The valve box of a vacuum reactor stands above its base plate, because an air manifold lies underneath. Two equal supports carry the box.
- Base plate to underside of box: 52 mm
- Supports 84 mm apart; an M6 screw joins plate and box along the axis of each
- Box with its valves: about 1.5 kg, with its centre 15 mm in front of the line through both supports
- The round body of an air fitting passes 9 mm from the axis of one support
- Indoor air; the surface is wiped clean
- 80 a year

The leg only has to hold a distance and let a screw through, so it is a plain tube, turned from 304 bar and faced square at 52 mm. 304 can be wiped clean and needs no coat.

The 6.6 mm bore clears the M6 screw over its whole length. The leg therefore needs no thread of its own: one screw clamps plate, leg and box together. Both ends are alike, so it cannot be fitted the wrong way up.

Both legs stand in one line, and the box wants to tip forward with 1.5 × 9.81 × 0.015 = 0.22 N m. The clamped end faces resist this, which speaks for a wide leg. The air fitting sets the limit: at 14 mm outside diameter, 9 − 7 = 2 mm remain beside it.

CAD program (CadQuery, mm):

```python
"""Box leg. z = 0 is the underside of the base plate; the leg stands on the plate's top, at z = 15."""

import cadquery as cq

BASE_T = 15
BOX_Z = (67, 165)
LEG_D = 14
CLEARANCE = {3: 3.4, 4: 4.5, 5: 5.5, 6: 6.6, 8: 9}


leg = (
    cq.Workplane("XY")
    .workplane(offset=BASE_T)
    .circle(LEG_D / 2)
    .circle(CLEARANCE[6] / 2)
    .extrude(BOX_Z[0] - BASE_T)
)

result = leg
```
